A rack-mounted mains unit needs its open top closed, so that no finger or dropped screw gets in.

Positions are in mm, x from the unit's centre and y back from its front face.

- The rim's flat seat is 440 wide and runs from y 2 to y 363.
- M3 threads in the rim: y 7.5 at x -180, -59, 71, 180; y 357.5 at x 180, 59, -71, -180; x ±212.5 at y 64, 182.5, 301.
- Two more M3 threads, in a card cage that the lid helps to hold: x 73.5 and 140.5, y 101.
- The next unit in the rack sits close above: nothing may rise more than 1.5 above the seat.
- About 15 W of heat leaves through the closed case; the room reaches 40 °C.
- It comes off for repair with a screwdriver.
- Mains wires run beneath it, so it must be earthed: a slack earth wire with an M4 ring terminal reaches its underside at x -185, y 140.
- 4,000 a year.

With 1.5 mm of height and no vents, the lid is a flat plate: 1.2 mm DC01, 440 x 361, punched on a turret and powder coated. It has no folded edges, so it drops on to the seat between the front and rear bends.

The screws decide the detail. A standard M3 countersunk head is about 1.65 high and would reach through the sheet. An undercut head of 1.1 ends inside it. Each of the sixteen holes is therefore 4.1 across, with a 90° countersink to 5.8, and the heads lie flush.

The rim screws are no more than 130 apart along the front and rear and 118.5 along the sides, which holds the thin plate down on its seat. The two inner ones help to hold the cage.

A plain plate has no place for the earth wire, and screws seated on powder coat are no sure earth, so a loose live wire could make the lid live to the touch. Before it is coated, an M4x10 stud is therefore welded to its underside at x -185, y 140, by capacitor discharge, and the stud's thread and flange are masked. A toothed washer and a locknut then hold the ring terminal.

CAD program (CadQuery, mm):

```python
"""Cover."""

import cadquery as cq

WIDTH = 440
DEPTH = 365
T = 1.2
BEND = 2
SCREW_IN, SCREW_XS, SCREW_PITCH = 7.5, (-180, -59, 71, 180), 118.5
SINK_D, SINK_HOLE = 5.8, 4.1
RIM_SCREWS = [(x, SCREW_IN) for x in SCREW_XS] + [(-x, DEPTH - SCREW_IN) for x in SCREW_XS]
RIM_SCREWS += [(s * (WIDTH / 2 - SCREW_IN), DEPTH / 2 + k * SCREW_PITCH) for s in (-1, 1) for k in (-1, 0, 1)]
SLOT_X = 107
TOP_SCREW_X, TOP_SCREW_Y = 33.5, 101
TOP_SCREWS = [(SLOT_X + s * TOP_SCREW_X, TOP_SCREW_Y) for s in (-1, 1)]
COVER_SCREWS = RIM_SCREWS + TOP_SCREWS
STUD_AT = (-185, 140)
STUD, STUD_FLANGE = (4, 10), (5.5, 0.8)  # diameter and length from the plate

cover = (
    cq.Workplane("XY", origin=(0, DEPTH / 2, 0))
    .box(WIDTH, DEPTH - 2 * BEND, T, centered=(True, True, False))
    .faces(">Z")
    .workplane(origin=(0, 0, 0))
    .pushPoints(COVER_SCREWS)
    .cskHole(SINK_HOLE, SINK_D, 90)
)

# Earth stud, welded on before the plate is coated; its thread and flange are masked
for d, length in STUD, STUD_FLANGE:
    cover = cover.union(cq.Workplane("XY", origin=(*STUD_AT, 0)).circle(d / 2).extrude(-length))

result = cover
```
